Along one side of a robot gripper's frame runs a bar from which a sliding fork hangs. Measure x from the tool axis and z from the rail's seat. The rail below takes eleven M3 screws, 40 mm apart from x = -480 to -80. The mounting plate above, at z = 50, takes M6 screws at x = -170, -45 and 45; thin decks at the same height take M4 at -485, -345, -205, 115 and 190. All lie on one line, 10 mm inside the frame's outer face. Cross bars close the ends at x = -520 and 225, each with two M6 screws 13 mm above and below mid-height. Drawn back, half the empty fork hangs near x = -406, some 70 N in motion; forward and loaded, its runners bear at x = -202 and -110 with up to 0.8 kN each. Below z = 41, the inner side is free for 40 mm. Every gram counts against the payload; 300 a year.

The length is fixed and the load is modest, so mass decides. The bar is 745 x 50 x 20 mm flat stock in 6061-T6, sawn and then milled hollow from the inner side. The outer face stays closed.

Four pockets, 17 mm deep with 8 mm corners, leave a 3 mm web, a 7 mm sole for the rail's threads and a 4 mm cap for the deck screws. Solid posts 12 mm wide remain at the three plate screws, and 20 mm at each end for the cross bars' threads. The mass falls from 2.0 to about 0.8 kg.

With the fork forward, its rear runner bears 32 mm behind the last plate screw: 800 x 32 = 25,600 N mm on a section modulus of 4,290 mm³, or 6 MPa. The rail also pulls 8.5 mm beside the web's middle. Spread over some 60 mm of length, that bends the web with 6,800 / 90 = 75 MPa, which 6061 bears.

CAD program (CadQuery, mm):

```python
"""Far side bar."""

import cadquery as cq

PITCH = {3: 0.5, 4: 0.7, 5: 0.8, 6: 1, 8: 1.25, 10: 1.5, 12: 1.75, 16: 2}
CORE = {m: round(m - pitch, 1) for m, pitch in PITCH.items()}  # tap drills
FRAME_X, BAR_H, BAR_T = (-520, 225), 50, 20
POCKET_WALL, POCKET_R, BAR_SOLE, BAR_CAP, BAR_END, BAR_POST = 3, 8, 7, 4, 20, 12  # the bar is milled hollow from its inner side
RAIL_X = -280
RAIL_HOLES = list(range(-200, 201, 40))


def tapped(body, face, m, depth, at):
    """A blind thread; the core hole runs three pitches further."""
    return (
        body.copyWorkplane(cq.Workplane(face))
        .pushPoints(at)
        .hole(CORE[m], depth + 3 * PITCH[m])
        .copyWorkplane(cq.Workplane(face))
        .pushPoints(at)
        .hole(m, depth)
    )


TOP = cq.Plane((0, 0, BAR_H), (1, 0, 0), (0, 0, 1))
BAR_ENDS = [
    cq.Plane((FRAME_X[0], 0, BAR_H / 2), (0, -1, 0), (-1, 0, 0)),
    cq.Plane((FRAME_X[1], 0, BAR_H / 2), (0, 1, 0), (1, 0, 0)),
]
BAR_END_HOLES = [(0, -13), (0, 13)]
BAR_TOP_HOLES = [(-170, 0), (-45, 0), (45, 0)]
BAR_RAIL_HOLES = [(RAIL_X + x, 0) for x in RAIL_HOLES]
BAR_DECK_HOLES = [(x, 0) for x in (-485, -345, -205, 115, 190)]


def bar_pockets():
    edges = [FRAME_X[0] + BAR_END, *[x + side * BAR_POST / 2 for x, _ in BAR_TOP_HOLES for side in (-1, 1)], FRAME_X[1] - BAR_END]
    return list(zip(edges[::2], edges[1::2]))


bar = cq.Workplane("XY").box(FRAME_X[1] - FRAME_X[0], BAR_T, BAR_H).translate((sum(FRAME_X) / 2, 0, BAR_H / 2))

for x0, x1 in bar_pockets():
    pocket = (
        cq.Workplane("XZ", origin=((x0 + x1) / 2, -BAR_T / 2, (BAR_SOLE + BAR_H - BAR_CAP) / 2))
        .rect(x1 - x0, BAR_H - BAR_CAP - BAR_SOLE)
        .extrude(-(BAR_T - POCKET_WALL))
        .edges("|Y")
        .fillet(POCKET_R)
    )
    bar = bar.cut(pocket)

bar = tapped(bar, TOP, 6, 16, BAR_TOP_HOLES)
bar = bar.copyWorkplane(cq.Workplane(TOP)).pushPoints(BAR_DECK_HOLES).hole(4, BAR_CAP)
bar = (
    bar.copyWorkplane(cq.Workplane("XY"))
    .pushPoints(BAR_RAIL_HOLES)
    .circle(3 / 2)
    .cutBlind(BAR_SOLE + POCKET_R)
)
for end in BAR_ENDS:
    bar = tapped(bar, end, 6, 13, BAR_END_HOLES)

result = bar
```
